A levelling rod on a robot's upper arm spans 1,400 mm between two pins. It consists of two identical pieces, one turned end for end, joined midway. The datum is the eye's axis and mid-plane.

- Joint face with its twin: 700 mm from the eye's axis.
- The eye runs on two tapered bearings 40 × 68 × 19 mm. They stand from 18 mm on the pin's root side to 20 mm on the other.
- A lip seal 50 × 62 × 7 mm closes the root side. The boss that holds the pin begins at 34 mm.
- A cap, 99 mm across, closes the other side with four M6 screws on an 84 mm circle. It enters the bearing bore.
- The two pins point in opposite directions.
- Static pull from the load: 3.9 kN.
- The weight hangs on the arm, so it counts.
- 1,200 a year.

Since the pins point in opposite directions, a half turn end for end brings each eye to its own pin. One pattern therefore serves both ends, and each casting is only half the rod's length.

The pull is small. The solid shank, 62 × 56 mm with rounded corners, has about 3,000 mm², so 3.9 kN gives 1.3 MPa. Aluminium A356-T6 is enough and weighs little more than a third of iron. It is sand-cast flat with a round core in the eye.

The eye is 60 mm wide and 100 mm across, which leaves 4 mm to the pin's boss. From the cap's side it is bored to 68 mm with a press fit, 48 mm deep, against a shoulder. The seal sits in the 62 mm bore behind. It too goes in from the cap's side, and a sharp edge there could shave its rubber. That edge therefore has a lead-in 1 mm long at 20°; it opens to 62.7 mm and still leaves the bearing its shoulder.

The joint flange is 140 × 104 mm and 26 mm thick under its washers. Its four M12 holes form a 106 × 70 mm rectangle about the rod's axis, so they still line up when the twin is turned round.

The flange's back stands 52 mm deep in each half of the mould, and a square one would tear the sand as the pattern is drawn. It therefore has 1.5° of draft, from 27 mm thick at the flange's sides to 28.4 mm at the parting. On that slope an M12 washer, 24 mm across, would gape by 0.6 mm, so each has a spot face 26 mm across that leaves 26 mm under it.

The part in FreeCAD (millimetres):

```python
"""Upper rod half."""

import math
import FreeCAD as App
import Part
from FreeCAD import Vector

UPPER_ARM = 1400
DRAFT = 1.5
LEAD_IN = 1
EDGE_BREAK = 0.8
HOUSING_FIT = 0.045  # a P7 bore lies this much under the outer ring that is pressed into it
PITCH = {3: 0.5, 4: 0.7, 5: 0.8, 6: 1, 8: 1.25, 10: 1.5, 12: 1.75, 16: 2, 20: 2.5}
CLEARANCE = {3: 3.4, 4: 4.5, 5: 5.5, 6: 6.6, 8: 9, 10: 11, 12: 13.5, 16: 17.5, 20: 22}


def polar(radius, angle):
    return (radius * math.cos(math.radians(angle)), radius * math.sin(math.radians(angle)))


def ring(diameter, count, start=0):
    return tuple(polar(diameter / 2, start + 360 * k / count) for k in range(count))


def corners(width, height):
    return tuple((sx * width / 2, sy * height / 2) for sx, sy in ((1, 1), (-1, 1), (-1, -1), (1, -1)))


UPPER_ROD_SECTION = (62, 56, 22)
ROD_FLANGE = (140, 104, 26)
ROD_FLANGE_BOLTS = corners(70, 106)
WASHER_SEAT = (26, 3)  # spot face of an M12 washer; its depth starts clear of the flange's drafted back
SMALL_BEARING = (40, 68, 19)
RING_LEAD_ANGLE = 20
EYE_R = 50
EYE_WIDTH = 60
CAP_SCREWS = ring(84, 4, 45)

FRONT = Vector(1, 0, 0)
BACK = Vector(-1, 0, 0)
LEFT = Vector(0, 1, 0)
RIGHT = Vector(0, -1, 0)
LEAN = math.tan(math.radians(DRAFT))


def outline(points, placement, inset=0):
    """A convex wire through (x, y) corners, moved inward by inset; a third number rounds that corner."""
    spots, turns = [Vector(p[0], p[1], 0) for p in points], []
    for k, point in enumerate(points):
        back = (spots[k - 1] - spots[k]).normalize()
        on = (spots[(k + 1) % len(spots)] - spots[k]).normalize()
        half = back.getAngle(on) / 2
        inward = (back + on).normalize()
        spot = spots[k] + inward * (inset / math.sin(half))
        if len(point) < 3:
            turns.append((spot,))
            continue
        radius = point[2] - inset
        leg, rise = radius / math.tan(half), radius / math.sin(half) - radius
        turns.append((spot + back * leg, spot + inward * rise, spot + on * leg))
    edges = []
    for turn, following in zip(turns, turns[1:] + turns[:1]):
        if len(turn) == 3:
            edges.append(Part.Arc(*turn).toShape())
        edges.append(Part.LineSegment(turn[-1], following[0]).toShape())
    wire = Part.Wire(edges)
    wire.Placement = placement
    return wire


def section(x, wide, high, radius):
    """A rounded rectangle across the rod at x, with draft away from the middle of its width."""
    u, v, d, crown = wide / 2, high / 2, LEAN * wide / 2, 2 * wide
    points = ((-u, -v + d, radius), (0, -v, crown), (u, -v + d, radius), (u, v - d, radius), (0, v, crown), (-u, v - d, radius))
    # local x, y and z become y, z and x
    return outline(points, App.Placement(Vector(x, 0, 0), App.Rotation(Vector(1, 1, 1), 120)))


def plate(points, thickness, edge):
    """An (x, z) outline about y = 0, with rounded edges and draft from its middle."""
    half = thickness / 2
    upright = App.Rotation(Vector(1, 0, 0), 90)
    wires = [outline(points, App.Placement(Vector(0, y, 0), upright), abs(y) * LEAN) for y in (-half, 0, half)]
    solid = Part.makeLoft(wires, True, True)
    rims = [e for e in solid.Edges if abs(abs(e.CenterOfMass.y) - half) < 0.001]
    return solid.makeFillet(edge, rims)


def eye_boss():
    """The eye's round boss along y, with draft from its middle and a chamfer round both faces."""
    rim = EDGE_BREAK / (1 - LEAN)  # height of the chamfer on the drafted side
    straight = EYE_WIDTH / 2 - rim
    belly, shoulder = EYE_R + LEAN * EYE_WIDTH / 2, EYE_R + LEAN * rim
    cones = []
    for way in (LEFT, RIGHT):
        cones.append(Part.makeCone(belly, shoulder, straight, Vector(0, 0, 0), way))
        cones.append(Part.makeCone(shoulder, EYE_R - EDGE_BREAK, rim, way * straight, way))
    return cones[0].multiFuse(cones[1:]).removeSplitter()


def upper_rod_half_casting():
    (high, wide, radius), (flange_high, flange_wide, flange) = UPPER_ROD_SECTION, ROD_FLANGE
    end = UPPER_ARM / 2
    back = end - flange - 1 - flange_wide / 2 * LEAN  # of the flange at the parting; its sides keep 1 mm for the spot faces

    head = Part.Face(section(end - flange - 5, flange_wide, flange_high, 14)).extrude(FRONT * (flange + 5))
    side = back + 60 * LEAN
    room = Part.makePolygon([
        Vector(back, 0, -100),
        Vector(side, -60, -100),
        Vector(end + 5, -60, -100),
        Vector(end + 5, 60, -100),
        Vector(side, 60, -100),
        Vector(back, 0, -100),
    ])
    head = head.common(Part.Face(room).extrude(Vector(0, 0, 200)))  # draft of the flange's back

    shank = section(240, wide, high, radius)
    neck = Part.makeLoft([section(20, 50, high, 6), shank], True, True)
    bar = Part.Face(shank).extrude(FRONT * (end - 250))
    collar = plate(((0, 42), (90, 35, 9), (90, -35, 9), (0, -42)), 55, 7)  # collar of the eye
    return head.multiFuse([neck, bar, collar, eye_boss()]).removeSplitter()


def eye_room():
    """A rod's eye: two 32008 bearings and a seal go in from the cap's side."""
    mouth = RIGHT * (EYE_WIDTH / 2)
    bearing_r = (SMALL_BEARING[1] - HOUSING_FIT) / 2
    seal_r, seat = 31, mouth + LEFT * 48
    room = [
        Part.makeCylinder(bearing_r, 48, mouth, LEFT),
        Part.makeCone(bearing_r + LEAD_IN, bearing_r, LEAD_IN, mouth, LEFT),
        Part.makeCylinder(seal_r, EYE_WIDTH + 1 - 48, seat, LEFT),
        # the lead-in spares the seal's rubber
        Part.makeCone(seal_r + LEAD_IN * math.tan(math.radians(RING_LEAD_ANGLE)), seal_r, LEAD_IN, seat, LEFT),
    ]
    for x, z in CAP_SCREWS:
        spot = Vector(x, -EYE_WIDTH / 2, z)
        room.append(Part.makeCylinder(6 / 2, 15, spot, LEFT))
        # a tap's drill goes three pitches deeper
        room.append(Part.makeCylinder((6 - PITCH[6]) / 2, 15 + 3 * PITCH[6], spot, LEFT))
    return room


def flange_room():
    """The flange's bolt holes and their washer seats."""
    end, flange = UPPER_ARM / 2, ROD_FLANGE[2]
    room = []
    for y, z in ROD_FLANGE_BOLTS:
        room.append(Part.makeCylinder(CLEARANCE[12] / 2, flange, Vector(end, y, z), BACK))
        room.append(Part.makeCylinder(WASHER_SEAT[0] / 2, WASHER_SEAT[1], Vector(end - flange, y, z), BACK))
    return room


def make_upper_rod_half():
    return upper_rod_half_casting().cut(eye_room() + flange_room()).removeSplitter()


result = make_upper_rod_half()
Part.show(result)
```
